We need the shaft of a pump rotor that turns at 60,000 rpm and reaches 90 °C. Heights are from the underside of its ball bearing.
- Bearing: bore 6, from 0 to 6, with a 0.3 shim 6 × 9 above. It must slide off for service. An M5 nut clamps it from below; the nut's Ø6 pilot is 3.5 deep.
- Motor magnet: bore 10, from 18 to 32, pressed on from below. The winding above it has a bore of Ø20 up to 37.
- Four aluminium discs: bore 14, stacked from 40 to 72. Speed and heat open them by 0.037.
- Aluminium rotor: bore 12, from 72 to 116, opening by 0.029.
- Backup bearing: bore 6, from 120 to 125. The shaft must touch it after 0.1 to 0.2 sideways, and before rising 0.5.

Balance needs a correction plane between magnet and discs. A key through a Ø5.2 hole above the top end must hold the shaft. Yearly need: 1,500.

The hubs grow more than the shaft, so the fits must start tight: 14.045 for the discs and 12.035 for the rotor leave 0.008 and 0.006 at speed. Such sizes need grinding, and to the measured bores: an H7 bore may be 0.018 over its size, which would leave the hubs loose at speed. I turn the shaft from 420 stainless, harden it to 34 HRC and grind the seats.

Diameters step down both ways from a Ø19 collar between 32 and 40. It stops the magnet from below and the discs from above, clears the winding by 0.5, and holds six radial M3 holes for balance screws.

The bearing seat is 5.995, so the bearing slides. It runs 3 below the bearing to centre the nut, and a Ø9 step backs the shim. In a plain corner at that step the grinding wheel would leave a radius of about 0.2, and the square-edged shim would ride on it instead of the step. So the bearing seat ends in a square groove 0.5 wide and 0.2 deep, from 5.8 to 6.3, and the magnet's seat in the same from 31.5 to 32. The lowest disc needs none, as its bore is chamfered 0.5. The shim lies over its groove and may sit 0.2 off centre, but it weighs under 0.1 g and pulls with less than 1 N at speed. The Ø5.7 tip leaves 0.15 in the backup bearing, and a Ø7.5 shoulder stops a rise after 0.3. A 3 mm socket, 3.5 deep, takes the key.

The model, in build123d:

```python
"""Shaft, upright along z. The underside of its ball bearing is at z = 29."""

from build123d import *

M3 = (3, 0.5)
M5 = (5, 0.8)
SPIGOT_TOP = 73
DRAG_PITCH = 8
DRAG_STAGES = 3
DRAG_TOP = SPIGOT_TOP + DRAG_STAGES * DRAG_PITCH
ROTOR_Z = DRAG_TOP + DRAG_PITCH / 2
WELL_Z = 145
ROTOR_BORE = 12
ROTOR_SHRINK = 0.035
DISC_BORE = 14
DISC_SHRINK = 0.045
TIP_D, SHAFT_Z, SHAFT_TOP, HEX, HEX_DEPTH, COLLAR_D, ABUTMENT_D = 5.7, 18, 155, 3, 3.5, 19, 9
TRIM_TAP = 5
TRIM_Z = 64
BEARING = (6, 19, 6)
BEARING_Z = 29
BACKUP_Z = 149
SHIM_T = 0.3  # chosen on assembly, to centre the discs between the pump's fixed vanes
TOUCH_D, TOUCH_Z = 7.5, BACKUP_Z - 0.3  # this shoulder meets the backup bearing before the discs rise into the fixed vanes above them
MOTOR_Z = 48
MOTOR_H = 12
MOTOR_BORE = 10
NUT_PILOT = 3.5
SHAFT_SEATS = [(BEARING[0] - 0.005, BEARING_Z - NUT_PILOT + 0.5, BEARING_Z + BEARING[2] + SHIM_T), (MOTOR_BORE + 0.02, MOTOR_Z - 1, MOTOR_Z + MOTOR_H + 1),
               (DISC_BORE + DISC_SHRINK, SPIGOT_TOP - DRAG_PITCH / 2, ROTOR_Z - 0.5), (ROTOR_BORE + ROTOR_SHRINK, ROTOR_Z - 0.5, WELL_Z),
               (TIP_D, TOUCH_Z, SHAFT_TOP)]  # ground: diameter, from, to; the bearing slides on, and the nut clamps it
SHAFT_STEPS = sorted([*SHAFT_SEATS, (M5[0], SHAFT_Z, SHAFT_SEATS[0][1]), (ABUTMENT_D, SHAFT_SEATS[0][2], SHAFT_SEATS[1][1]),
                      (COLLAR_D, SHAFT_SEATS[1][2], SHAFT_SEATS[2][1]), (TOUCH_D, WELL_Z, TOUCH_Z)], key=lambda step: step[1])
DOWN = (Align.CENTER, Align.CENTER, Align.MAX)


def radial(angle, r, z, shift=0):
    """A place on the side of the shaft: z points outward, y up."""
    return Rot(0, 0, angle) * Pos(r, shift, z) * Plane.YZ.location


LOWER_TRIMS = [radial(angle, COLLAR_D / 2, TRIM_Z) for angle in range(0, 360, 60)]


def turned(outside, inside=None, mode=Mode.ADD):
    """Revolves an outline; without an inside it is solid."""
    if inside is None:
        inside = [(0, outside[0][1]), (0, outside[-1][1])]
    outline = outside + inside[::-1]
    with BuildSketch() as half:
        Polygon(*[(d / 2, z) for d, z, *_ in outline], align=None)
        for d, z, size in (point for point in outline if len(point) == 3):
            corner = half.vertices().sort_by_distance((d / 2, z, 0))[0]
            fillet(corner, size) if size > 0 else chamfer(corner, -size)
    revolve(Plane.XZ * half.sketch, Axis.Z, mode=mode)


def ring(d1, d2, z, height, mode=Mode.ADD):
    small, large = sorted((d1, d2))
    turned([(large, z), (large, z + height)], [(small, z), (small, z + height)], mode)


def groove(sizes):
    ring(*sizes, mode=Mode.SUBTRACT)


def bore(d, depth):
    Cylinder(d / 2, depth, align=DOWN, mode=Mode.SUBTRACT)


def core_size(thread):
    return round(thread[0] - thread[1], 1)


def tapped(thread, depth):
    bore(thread[0], depth)
    bore(core_size(thread), depth + 3 * thread[1])


def hex_socket(z, size, depth):
    with BuildSketch(Plane.XY.offset(z)) as key:
        RegularPolygon(size / 2, 6, major_radius=False)
    extrude(key.sketch, -depth, mode=Mode.SUBTRACT)


def shaft_outline(stock=0):
    """The shaft's steps. Stock is added to the seats' diameters for grinding; the finished shaft has none."""
    outline = [(d + stock * ((d, *ends) in SHAFT_SEATS), z) for d, *ends in SHAFT_STEPS for z in ends]
    return [(*outline[0], -0.6), *outline[1:]]


SHAFT_RELIEF = (3.8, M5[0], SHAFT_SEATS[0][1] - 2, 2)
SEAT_RELIEFS = [(d - 0.4, d, top - 0.5, 0.5) for d, _, top in SHAFT_SEATS[:2]]  # the grinding wheel runs out here, so that shim and magnet bear on their steps

with BuildPart() as part:
    turned(shaft_outline())
    groove(SHAFT_RELIEF)
    for sizes in SEAT_RELIEFS:
        groove(sizes)
    with Locations(*LOWER_TRIMS):
        tapped(M3, TRIM_TAP)
    with Locations((0, 0, SHAFT_TOP)):
        bore(HEX, HEX_DEPTH + 1.5)
    hex_socket(SHAFT_TOP, HEX + 0.05, HEX_DEPTH)

result = part.part
```
